Red and blue lamps and an infrared receiver sit under a sloping floor at one end of a window cleaning robot, and a dark window has to hide them while letting their light through. Measure u down the slope from the foot of the floor's back wall, on the centreline. The light opening is centred at u = 22.6, 8 mm along u and 19 mm across. The floor is 36 mm wide at u = 0 and each side spreads by 22°. A pocket 0.5 mm deep is moulded in it to the window's outline, with 0.15 to 0.2 mm of play all round, so that the window lies flush. Air holes lie on an arc about u = 11 and must stay open; their nearest edges are at 43.2 mm radius. The window meets wet hands, glass cleaner and sun, and 60,000 are needed a year.

The floor is flat, so the window can be a flat film stuck down, with no mould and no fastener.

I use 0.5 mm polycarbonate in a smoke-grey tint, which dims the red and blue lamps but lets them and the infrared through. Bare polycarbonate yellows in the sun, and the ammonia in some glass cleaners crazes it, so the film must be a UV-stabilised grade with a hard coat on its outer face. It is tough enough to span the 8 × 19 mm light opening when a finger presses on it, and a steel-rule die cuts it cleanly.

The outline covers most of the floor instead of just the opening, so it reads as one dark panel and has plenty of area for adhesive. It starts at u = 4 with a width of 31 mm, and its sides spread by 19°. The far edge is an arc of 40 mm radius about u = 11, which leaves 3.2 mm to the air holes.

The corners are rounded by 2 mm so that they don't lift.

The model, in FreeCAD:

```python
"""Indicator window."""

import math

import FreeCAD as App
import Part
from FreeCAD import Vector

END_X = 71
RECESS_X = 60
RECESS_SPREAD = 22
WINDOW_X, WINDOW_HALF, WINDOW_R, FILM_T = 64, 15.5, 40, 0.5


def window_outline():
    """The window's outline, with x as u."""
    start, centre = WINDOW_X - RECESS_X, END_X - RECESS_X
    spread = math.radians(RECESS_SPREAD - 3)
    # the sloping side runs from its inner corner out to the arc
    side = Vector(math.cos(spread), math.sin(spread), 0)
    inner = Vector(start, WINDOW_HALF, 0)
    offset = inner - Vector(centre, 0, 0)
    along = offset.dot(side)
    length = -along + math.sqrt(along**2 - offset.dot(offset) + WINDOW_R**2)
    outer = inner + side * length

    inner_low = Vector(inner.x, -inner.y, 0)
    outer_low = Vector(outer.x, -outer.y, 0)
    edges = [
        Part.LineSegment(inner_low, outer_low).toShape(),
        Part.Arc(outer_low, Vector(centre + WINDOW_R, 0, 0), outer).toShape(),
        Part.LineSegment(outer, inner).toShape(),
        Part.LineSegment(inner, inner_low).toShape(),
    ]
    return Part.Face(Part.Wire(edges))


window = window_outline().extrude(Vector(0, 0, FILM_T))
corners = [e for e in window.Edges if e.BoundBox.ZLength > FILM_T / 2]
window = window.makeFillet(2, corners)

result = window
Part.show(result)
```
